Joins a servo motor and the fixed bearing of a ball screw to an aluminium base. Datum: x from the base's motor end toward the tail, z from the machine bed; the screw's axis is at z 41.

- Motor: 80 mm square, 70 mm pilot, four M6 on a 90 mm circle, face at x -15.
- Coupling: up to 40 across, x -7 to 59. It arrives on the motor and is clamped from above.
- Lock nut: 27 across, x 59 to 74, tightened through the motor's opening.
- Bearing pair: 35 outside, x 78 to 100; only the outer rings may be touched.
- Retainer: face at x 97, four M5 on 40 x 30.
- Base: pad at z 10; M6 x 35 screws at x 14 and 86, y ±45, 9 mm into the base; 6 mm dowels at x 48, y ±47.5, 6 high.

Beyond x 24 the carriage passes at z 69. Thrust peaks at 8.1 kN. Build 600 a year.

Motor pilot and bearing seat must share one axis, so they belong in one piece. It is milled from 6061-T6 billet, and both bores are set from the foot and the dowel holes.

The body is 108 mm wide and ends at z 66, 3 mm under the carriage. A pocket, 75 x 82 mm and open above, gives access to the coupling. Its front corners are bevelled by 23 mm; square corners would break into the counterbores of the front screws. A 52 mm throat lets coupling and socket through.

The rear wall is 21 mm thick. Its 35 mm seat is 18 mm deep, so the bearings stand 4 mm out and can centre the retainer. The 3 mm shoulder has a 26 mm passage and touches the outer ring only.

The motor flange is 15 mm thick and hangs in front of the base. It stays 0.5 mm clear of base and bed, so that the bracket rests on its foot alone.

CAD program (build123d, mm):

```python
"""Motor bracket."""

from collections import namedtuple
from math import radians, sqrt, tan
from build123d import *

M2, M4, M5, M6, M15 = 2, 4, 5, 6, 15
PITCH = {M2: 0.4, M4: 0.7, M5: 0.8, M6: 1, M15: 1}
CLEARANCE = {M4: 4.5, M5: 5.5, M6: 6.6}
COUNTERBORE = {M4: 8, M5: 9.5, M6: 11}
DRILL_POINT = 118
MOUTH = 0.3  # chamfer of tapped and reamed holes
LEAD_IN = 0.5  # chamfer of bores
DOWEL_DEPTH, DOWEL_DRILL, DOWEL_DRILL_DEPTH = 6.5, 5.8, 7.2
DOWEL_SLIP = 6.03
PAD_Z = 10
AXIS_Z = 41
BRACKET_W, BRACKET_L, BRACKET_TOP, MOTOR_FLANGE_T = 108, 96, 66, 15
FLANGE_GAP = 0.5  # the flange stays clear of the base's end and of the bed
MOTOR_FLANGE_H = 2 * (AXIS_Z - FLANGE_GAP)
PILOT_D, PILOT_DEPTH, THROAT_D, THROAT_DEPTH = 70, 6, 52, 25
MOTOR_PCD, MOTOR_TAP_DEPTH, MOTOR_DRILL_DEPTH = 90, 10, 12
POCKET_FRONT, POCKET_REAR, POCKET_W, POCKET_R, POCKET_BEVEL = 0, 75, 82, 11, 23  # open right through, and up to the flange
BRACKET_SCREW_X, SUPPORT_SCREW_Y = (14, 86), 45
SUPPORT_GRIP = 26
BRACKET_DOWEL_Y = 47.5
Bearing = namedtuple("Bearing", "d width inner_ring_d outer_ring_bore")
THRUST = Bearing(35, 11, 22.7, 30)
BEARING_SHOULDER_T, PASSAGE_D = 3, 26  # the bracket's shoulder and the retainer touch the outer rings only
BEARING_X = POCKET_REAR + BEARING_SHOULDER_T
RETAINER_SCREWS = (40, 30)
RETAINER_TAP_DEPTH = 13
LOW = (Align.CENTER, Align.CENTER, Align.MIN)


def corners(a, b):
    return [(i * a / 2, j * b / 2) for i in (-1, 1) for j in (-1, 1)]


BRACKET_SCREWS = [(x, y) for x in BRACKET_SCREW_X for y in (-SUPPORT_SCREW_Y, SUPPORT_SCREW_Y)]
BRACKET_DOWELS = [(BRACKET_L / 2, side * BRACKET_DOWEL_Y) for side in (-1, 1)]
MOTOR_HOLES = corners(MOTOR_PCD / sqrt(2), MOTOR_PCD / sqrt(2))


def point_length(d):
    return d / 2 / tan(radians(DRILL_POINT / 2))


def drill_depth(size, tap_depth):
    return tap_depth + 3 * PITCH[size]


def turned(*profile):
    """A solid of revolution about z from (radius, z) corners."""
    with BuildPart(mode=Mode.PRIVATE) as solid:
        with BuildSketch(Plane.XZ):
            Polygon(*profile, align=None)
        revolve(axis=Axis.Z)
    return solid.part


def blind_hole(d, depth, pilot, pilot_depth):
    """A tapped or reamed hole with its chamfer, and the drilled hole and point below it."""
    return turned((0, 0), (0, -pilot_depth - point_length(pilot)), (pilot / 2, -pilot_depth), (pilot / 2, -depth),
                  (d / 2, -depth), (d / 2, -MOUTH), (d / 2 + MOUTH, 0))


def tapped_hole(size, depth, drilled=None):
    return blind_hole(size, depth, size - PITCH[size], drilled or drill_depth(size, depth))


def dowel_hole(d):
    return blind_hole(d, DOWEL_DEPTH, DOWEL_DRILL, DOWEL_DRILL_DEPTH)


def stepped_bore(*steps):
    """Bores in line, as (diameter, depth, chamfer) from the widest on."""
    profile, top = [(0, 0)], 0
    for d, depth, lead_in in steps:
        profile += [(d / 2 + lead_in, -top)] * bool(lead_in) + [(d / 2, -top - lead_in), (d / 2, -depth)]
        top = depth
    return turned(*profile[::-1], (0, -top))


def screw_hole(size, sink, depth):
    return stepped_bore((COUNTERBORE[size], sink, MOUTH), (CLEARANCE[size], depth, 0))


def cut_holes(hole, plane, spots=((0, 0),)):
    with Locations(*[Location(plane) * Pos(*spot) for spot in spots]):
        add(hole, mode=Mode.SUBTRACT)


def top_at(z):
    return Plane.XY.offset(z)


def underside_at(z):
    """Holes go upward from here; y is mirrored, which the symmetric patterns don't mind."""
    return Plane((0, 0, z), x_dir=(1, 0, 0), z_dir=(0, 0, -1))


def end_at(x, way):
    """An end face that looks along way * x, with its origin on the screw's axis."""
    return Plane((x, 0, AXIS_Z), x_dir=(0, way, 0), z_dir=(way, 0, 0))


def pocket_corners():
    """Corners of the coupling pocket; the front ones are bevelled to clear the screws."""
    half = [(POCKET_REAR, POCKET_W / 2), (POCKET_FRONT + POCKET_BEVEL, POCKET_W / 2), (POCKET_FRONT, POCKET_W / 2 - POCKET_BEVEL)]
    return half + [(x, -y) for x, y in half[::-1]]


with BuildPart() as bracket:
    with Locations((BRACKET_L / 2, 0, PAD_Z)):
        Box(BRACKET_L, BRACKET_W, BRACKET_TOP - PAD_Z, align=LOW)
    with Locations((-MOTOR_FLANGE_T / 2, 0, AXIS_Z)):
        Box(MOTOR_FLANGE_T, BRACKET_W, MOTOR_FLANGE_H)
    with Locations((-FLANGE_GAP / 2, 0, 0)):
        Box(FLANGE_GAP, BRACKET_W, PAD_Z, align=LOW, mode=Mode.SUBTRACT)
    with BuildSketch(top_at(PAD_Z)) as pocket:
        Polygon(*pocket_corners(), align=None)
        fillet(pocket.vertices(), POCKET_R)
    extrude(amount=BRACKET_TOP - PAD_Z, mode=Mode.SUBTRACT)
    motor_face, rear_face = end_at(-MOTOR_FLANGE_T, -1), end_at(BRACKET_L, 1)
    cut_holes(stepped_bore((PILOT_D, PILOT_DEPTH, LEAD_IN), (THROAT_D, THROAT_DEPTH, LEAD_IN)), motor_face)
    cut_holes(tapped_hole(M6, MOTOR_TAP_DEPTH, MOTOR_DRILL_DEPTH), motor_face, MOTOR_HOLES)
    cut_holes(stepped_bore((THRUST.d, BRACKET_L - BEARING_X, LEAD_IN), (PASSAGE_D, BRACKET_L - POCKET_REAR, 0)), rear_face)
    cut_holes(tapped_hole(M5, RETAINER_TAP_DEPTH), rear_face, corners(*RETAINER_SCREWS))
    cut_holes(screw_hole(M6, BRACKET_TOP - PAD_Z - SUPPORT_GRIP, BRACKET_TOP - PAD_Z), top_at(BRACKET_TOP), BRACKET_SCREWS)
    cut_holes(dowel_hole(DOWEL_SLIP), underside_at(PAD_Z), BRACKET_DOWELS)

result = bracket.part
```
